A satellite receiver with a compass has to stand clear above a drone's canopy. Design the post between its base and the receiver.

- Heights are from the deck. The base has an 8.1 mm socket with its floor at 6 mm and its mouth at 26 mm. From that floor a 4 mm bore runs on down through the deck.
- The receiver has an 8.1 mm socket, 14 mm deep, whose floor must lie at 249 mm. It weighs 35 g; its middle is at 257 mm.
- A 2.5 mm cable runs from the receiver down to the deck, protected from spray and snagging.
- Nothing magnetic near the compass.
- A gloved hand may catch it: allow 50 N sideways at the receiver.
- 100 a year.

The two sockets fix the outside at 8 mm and the length at 243 mm. What remains open is the material and the wall.

The cable should run inside, so the post is a tube. With a 2 mm wall the bore is 4 mm, which leaves 1.5 mm for drawing the cable through. The hand decides the alloy: 50 N at 231 mm above the base's mouth is 11.6 N m. The section modulus is 47 mm³, so the stress is about 245 MPa. That is close to the yield of 6061-T6, while 7075-T6 has about twice the strength needed. Steel would disturb the compass.

Drawn tube is sawn to length and anodised. It has no cross holes, which would weaken it at the base and let water in; both ends are bonded into their sockets.

The model, in FreeCAD:

```python
"""Mast. The origin is its middle, 127.5 above the deck; ARM_Z, FLOOR_Z and MAST_TOP are heights above the ground."""

import FreeCAD as App
import Part
from FreeCAD import Vector

ARM_Z = 645  # height of the arm axes
DECK_GAP = 64
FLOOR_Z = ARM_Z - DECK_GAP / 2  # top of the lower deck
MAST_D = 8
MAST_TOP = 862
MAST_SEAT = 6
d = MAST_D
wall = 2
length = MAST_TOP - FLOOR_Z - MAST_SEAT

base = Vector(0, 0, -length / 2)
tube = Part.makeCylinder(d / 2, length, base)
tube = tube.cut(Part.makeCylinder(d / 2 - wall, length, base))

result = tube
Part.show(result)
```
